This head protects a small drone's video board and carries its camera and antennas. Datum: the centre of its four supports, y to the rear, z up.

- Supports: rubber pads 4.2 mm across, 18.03 mm from the centre on both axes. An M1.4 screw rises 2.6 mm out of each.
- The board below is 30 mm square, turned 45 degrees, warm, with connectors up to z = 1.0.
- The camera unit tilts about a cross axis at y = 1.6, z = 12, from 10 to 25 degrees up. It is 18 mm wide, has M1.4 threads in its sides, and its stops need a wall 7.7 mm behind the axis. The lens is 16.4 mm across and reaches 12.4 mm forward. A filter clips onto it: its latch arm, on top, starts 11 mm forward and reaches 9.5 mm from the lens's axis, and must clear the head at every tilt.
- The video antenna has a 3.3 mm foot, 7 mm long, and a plug 2.56 mm across on its lead. The receiver's wire is 0.8 mm.

It lands on its head often, and must then tip over, not lie flat. 3,000 a year.

A head that is struck daily should bend and spring back, so it is one TPU moulding.

Four feet, 1.4 mm high, lift the flange clear of the connectors. The flange is about 29.4 mm square, turned like the board, with vents at its sides. The screws form their own threads in 1.1 mm holes in the feet.

The hood is 20.2 mm wide at the tilt axis with 1.1 mm walls, which leaves exactly the camera unit's 18 mm. Side screws pull the soft walls onto it, and friction holds the tilt. The mouth is 17.4 mm wide, so the unit squeezes in past 0.3 mm a side. A tapered fin on the roof makes the craft tip over when it lands on its head.

Behind the hood a socket leans back 30 degrees. Its 3 mm bore grips the antenna's foot, and a 2.7 mm hole below passes the plug. These slanting holes are drilled afterwards, which saves a slide in the mould.

CAD program (build123d, mm):

```python
"""Canopy."""

import functools
from math import cos, radians, sin, sqrt, tan
from build123d import *

DRAFT = 1  # degrees, on moulded walls
M14_CLEAR = 1.5
M14_PILOT = 1.1
PATTERN = 25.5  # whoop board pattern, turned 45 degrees
POST = PATTERN / sqrt(2)
POSTS = [(0, -POST), (POST, 0), (0, POST), (-POST, 0)]
TILT, PIVOT_Y, PIVOT_H = 17, 1.6, 12  # the pivot's height is over the canopy's feet
TILT_RANGE = (-7, 8)  # 10 to 25 degrees up
LENS_FRONT = 12.4
CLIP_L = 1.4
LATCH_ROOT = 5.6
FOOT_D, FOOT_LEAD, FLANGE_Z, FLANGE_TOP, FLANGE_R = 3.8, 0.3, 1.4, 2.8, 1.95
TIP_WELL_D, TIP_WELL = 2, 0.3  # round the tips of the stack screws
HOOD_HALF, HOOD_WALL, HOOD_BACK, HOOD_TOP, HOOD_FRONT, HOOD_R = 10.1, 1.1, 10.4, 12.2, 9.6, 5.2
RIM_HALF, RIM_TOP, RIM_R, RIM_RISE, RIM_EDGE = 10.5, 12.7, 6, 0.9, 0.9
RIM_FROM, RIM_CREST, RIM_TO = 7, 9.4, 10.8
STEP_HALF, STEP_TOP, STEP_DEPTH = 9.3, 11.4, 0.25  # a shallow step in the rim's face
MOUTH_HALF, MOUTH_TOP, MOUTH_BOTTOM, MOUTH_R, MOUTH_FLARE = 8.7, 10.1, -10.8, 5, 0.4
BROW_RELIEF = 9.7  # radius that the filter's latch sweeps under the brow at full tilt
SKIRT = [(2.2, 14.4, -15, 12.6, 6), (3.4, 11.9, -12.4, 11, 5.4), (5, 10.6, -10.4, 10.1, 5.2), (8.6, 9.6, -8, 9.8, 5)]  # height, half width, front, back, radius
SIDE_VENT, VENT_H = [(11.7, -5.4), (14.3, -4.6), (14.8, -0.4), (14, 3), (11.7, 3.2)], 8
NOSE_PAD, BACK_PAD = [(0, -19.8), (5.8, -12.4), (-5.8, -12.4)], [(16.4, -0.4), (16.4, 16.4), (-16.4, 16.4), (-16.4, -0.4)]
PAD_H, PAD_SLOPE, PAD_CORNER = 0.9, 0.7, 1.4
SILL, SILL_TOP, SILL_EDGE = [(0, -13.8), (8, -11.6), (8, -8), (-8, -8), (-8, -11.6)], 4.4, 0.8
FIN, FIN_EDGE = [(-3, 10, -9, 6, 4), (-0.8, 8.8, -6.8, 5.1, 2.9), (0.5, 6.4, -4.5, 4.3, 1.7), (2, 5, -2.3, 3.3, 1.1), (3.9, 4.6, -0.6, 2, 1)], 0.7
RIB_PITCH, RIB_W, RIB_H, RIB_FROM, RIB_CREST, RIB_TO, RIB_EDGE = 4.3, 2.8, 0.7, 2.4, 7.8, 8.5, 0.4
HEAD_SEAT_D, HEAD_SEAT = 2.8, 0.3
AERIAL_LEAN, AERIAL_Y, AERIAL_H = 30, 16.8, 17.2  # the mouth of the antenna's socket
FERRULE_IN = 7
AERIAL_SOCKET_D, AERIAL_SOCKET_L, FERRULE_BORE, COAX_HOLE, COAX_HOLE_L = 5.3, 15, 3, 2.7, 18  # the U.FL plug, 2.56 across corners, passes
WIRE_TUBE_D, WIRE_TUBE_BORE, WIRE_TUBE_AT, WIRE_TUBE_L = 2.8, 1.2, 3.4, 5
LOW, HIGH = (Align.CENTER, Align.CENTER, Align.MIN), (Align.CENTER, Align.CENTER, Align.MAX)
CAMERA_PLANE = Plane((0, PIVOT_Y, PIVOT_H), x_dir=(1, 0, 0), z_dir=(0, -cos(radians(TILT)), sin(radians(TILT))))
AERIAL_PLANE = Plane((0, AERIAL_Y, AERIAL_H), x_dir=(1, 0, 0), z_dir=(0, sin(radians(AERIAL_LEAN)), cos(radians(AERIAL_LEAN))))


def rounded(points, radius):
    """A polygon with all its corners rounded."""
    with BuildSketch() as shape:
        with BuildLine():
            Polyline(*points, close=True)
        make_face()
        if radius:
            fillet(shape.vertices(), radius)
    face = shape.face()
    return face if face.normal_at().Z > 0 else -face


def diamond(inset=0.0):
    """The flange's outline, drawn upward with draft: all of the canopy but its antenna socket lies inside it."""
    side = PATTERN + 2 * (FLANGE_R - inset)
    with BuildPart() as prism:
        with BuildSketch(Plane.XY.offset(FLANGE_Z - inset)):
            RectangleRounded(side, side, FLANGE_R, rotation=45)
        extrude(amount=35, taper=DRAFT)
    return prism.part


@functools.cache
def hood(wall=0.0):
    """The hood's outside, or with wall the room in it, which is open below."""
    foot = FLANGE_Z - wall
    lean = (PIVOT_H - foot) * tan(radians(DRAFT))
    with BuildPart() as shape:
        with BuildSketch(Plane.XY.offset(foot)):
            with Locations((0, HOOD_BACK - wall + lean)):
                Rectangle(2 * (HOOD_HALF - wall + lean), 30, align=(Align.CENTER, Align.MAX))
        extrude(amount=35, taper=DRAFT)
        split(bisect_by=Plane(CAMERA_PLANE.from_local_coords((0, HOOD_TOP - wall, 0)), z_dir=CAMERA_PLANE.y_dir), keep=Keep.BOTTOM)
        fillet(shape.edges().filter_by(lambda e: e.center().Z > foot + 1 and e.center().Y > -10), HOOD_R - wall)
        split(bisect_by=CAMERA_PLANE.offset(HOOD_FRONT - wall), keep=Keep.BOTTOM)
        add(diamond(wall + 0.3), mode=Mode.INTERSECT)
    return shape.part


def rim():
    """The raised lip round the camera's opening; it runs down into the flange."""
    with BuildPart() as lip:
        for along, less in ((RIM_FROM, RIM_RISE), (RIM_CREST, 0), (RIM_TO, 0)):
            with BuildSketch(CAMERA_PLANE.offset(along)):
                with Locations((0, RIM_TOP - less)):
                    RectangleRounded(2 * (RIM_HALF - less), 40, RIM_R - less, align=(Align.CENTER, Align.MAX))
        loft(ruled=True)
        add(diamond(0.15), mode=Mode.INTERSECT)
        split(bisect_by=Plane.XY.offset(FLANGE_Z))
        face = lip.faces().filter_by(CAMERA_PLANE).sort_by(Axis.Y)[0]
        fillet(face.edges().filter_by(lambda e: e.center().Z > FLANGE_TOP), RIM_EDGE)
    return lip.part


def skirt():
    """The flange swells toward the hood in a hollow curve."""
    with BuildPart() as swell:
        for height, half, front, back, radius in SKIRT:
            with BuildSketch(Plane.XY.offset(height)):
                with Locations((0, (front + back) / 2)):
                    RectangleRounded(2 * half, back - front, radius)
        loft()
        add(diamond(0.05), mode=Mode.INTERSECT)
    return swell.part


def fin():
    """The stub on the roof that the craft tips over when it lies on its back."""
    roof = Plane(CAMERA_PLANE.from_local_coords((0, HOOD_TOP, 0)), x_dir=(1, 0, 0), z_dir=CAMERA_PLANE.y_dir)
    with BuildPart() as stub:
        for height, width, front, back, radius in FIN:
            with BuildSketch(roof.offset(height)):
                with Locations((0, (front + back) / 2)):
                    RectangleRounded(width, back - front, radius)
        loft()
        fillet(stub.faces().filter_by(roof).sort_by(Axis.Z)[-1].edges(), FIN_EDGE)
    return stub.part


def gill():
    """A ramp with a round nose on the hood's left cheek, in the camera's axes."""
    with BuildPart() as ramp:
        with BuildSketch(Plane.ZX) as section:
            add(rounded([(RIB_FROM - 1, HOOD_HALF - 0.25), (RIB_CREST, HOOD_HALF + RIB_H), (RIB_TO, HOOD_HALF - 0.25),
                         (RIB_TO, HOOD_HALF - 2), (RIB_FROM - 1, HOOD_HALF - 2)], 0))
            fillet(section.vertices(), RIB_H)
        extrude(amount=RIB_W / 2, both=True)
        fillet(ramp.edges().group_by(Axis.Y)[0] + ramp.edges().group_by(Axis.Y)[-1], RIB_EDGE)
    return ramp.part


def pads():
    """The flange is thicker at the nose and behind the vents, and a pointed sill lies under the camera's opening."""
    with BuildPart() as sill:
        with BuildSketch(Plane.XY.offset(FLANGE_TOP - 0.5)):
            add(rounded(SILL, PAD_CORNER))
        extrude(amount=SILL_TOP - FLANGE_TOP + 0.5, taper=DRAFT)
        fillet(sill.edges().group_by(Axis.Z)[-1], SILL_EDGE)
    with BuildPart() as raised:
        for outline in (NOSE_PAD, BACK_PAD):
            for height, inset in ((-0.1, 0), (PAD_H, PAD_SLOPE)):
                with BuildSketch(Plane.XY.offset(FLANGE_TOP + height)):
                    add(rounded(outline, PAD_CORNER))
                    offset(amount=-inset)
            loft(ruled=True)
        add(sill.part)
        add(diamond(0.45), mode=Mode.INTERSECT)
    return raised.part


def canopy_skin():
    """The canopy before it is hollowed and pierced."""
    with BuildPart() as skin:
        add(diamond())
        split(bisect_by=Plane.XY.offset(FLANGE_TOP), keep=Keep.BOTTOM)
        fillet(skin.edges().group_by(Axis.Z)[-1], 0.4)
        with Locations(POSTS):
            Cylinder(FOOT_D / 2, FLANGE_Z, align=LOW)
        add(skirt())
        add(pads())
        add([hood(), rim(), fin()])
        left = gill()
        with Locations(CAMERA_PLANE):
            with GridLocations(0, RIB_PITCH, 1, 3):
                add([left, left.mirror(Plane.YZ)])
        with Locations(AERIAL_PLANE):
            Cylinder(AERIAL_SOCKET_D / 2, AERIAL_SOCKET_L, align=HIGH)
            with Locations((0, WIRE_TUBE_AT, -1)):
                Cylinder(WIRE_TUBE_D / 2, WIRE_TUBE_L, align=HIGH)
    return skin.part


def canopy_mouth():
    """The camera's opening, flared toward the front."""
    with BuildPart() as mouth:
        for along, more in ((HOOD_FRONT - HOOD_WALL - 0.6, -0.05), (RIM_TO - MOUTH_FLARE, 0), (RIM_TO + 0.2, MOUTH_FLARE + 0.2)):
            with BuildSketch(CAMERA_PLANE.offset(along)):
                with Locations((0, (MOUTH_TOP + MOUTH_BOTTOM) / 2)):
                    RectangleRounded(2 * (MOUTH_HALF + more), MOUTH_TOP - MOUTH_BOTTOM + 2 * more, MOUTH_R + more)
        loft(ruled=True)
        with BuildSketch(CAMERA_PLANE.offset(RIM_TO - STEP_DEPTH)):
            with Locations((0, (STEP_TOP + MOUTH_BOTTOM) / 2)):
                RectangleRounded(2 * STEP_HALF, STEP_TOP - MOUTH_BOTTOM, MOUTH_R + MOUTH_FLARE)
        extrude(amount=2 * STEP_DEPTH, taper=-45)
        with BuildSketch(CAMERA_PLANE.rotated((-TILT_RANGE[1], 0, 0)).offset(LENS_FRONT - CLIP_L - 0.4)):
            Circle(BROW_RELIEF)
            Rectangle(2 * LATCH_ROOT + 0.6, 2 * BROW_RELIEF, align=(Align.CENTER, Align.MIN), mode=Mode.INTERSECT)
        extrude(amount=3)
    return mouth.part


def canopy_moulding():
    """The canopy before its antenna holes are drilled."""
    with BuildPart() as canopy:
        add(canopy_skin())
        add([hood(HOOD_WALL), canopy_mouth()], mode=Mode.SUBTRACT)
        with BuildSketch():
            for side in (1, -1):
                add(rounded([(side * x, y) for x, y in SIDE_VENT], 0.9))
            with Locations(POSTS):
                Circle(M14_PILOT / 2)
        extrude(amount=VENT_H, mode=Mode.SUBTRACT)
        with Locations(POSTS):
            Cone(M14_PILOT / 2 + FOOT_LEAD, M14_PILOT / 2, FOOT_LEAD, align=LOW, mode=Mode.SUBTRACT)
            with Locations((0, 0, FLANGE_TOP - TIP_WELL)):
                Cylinder(TIP_WELL_D / 2, TIP_WELL + 2 * PAD_H, align=LOW, mode=Mode.SUBTRACT)
        for side in (1, -1):
            with Locations(Plane((side * (HOOD_HALF - HEAD_SEAT), PIVOT_Y, PIVOT_H), z_dir=(side, 0, 0))):
                Cylinder(HEAD_SEAT_D / 2, 2, align=LOW, mode=Mode.SUBTRACT)
                Cylinder(M14_CLEAR / 2, 4, mode=Mode.SUBTRACT)
    return canopy.part


with BuildPart() as canopy:
    add(canopy_moulding())
    with Locations(AERIAL_PLANE):
        with Locations((0, 0, -FERRULE_IN)):
            Cylinder(FERRULE_BORE / 2, FERRULE_IN, align=LOW, mode=Mode.SUBTRACT)
            Cone(0, FERRULE_BORE / 2, FERRULE_BORE / 2 * tan(radians(31)), align=HIGH, mode=Mode.SUBTRACT)
        Cylinder(COAX_HOLE / 2, COAX_HOLE_L, align=HIGH, mode=Mode.SUBTRACT)
        with Locations((0, WIRE_TUBE_AT, 0)):
            Cylinder(WIRE_TUBE_BORE / 2, WIRE_TUBE_L + 1, align=HIGH, mode=Mode.SUBTRACT)

result = canopy.part
```
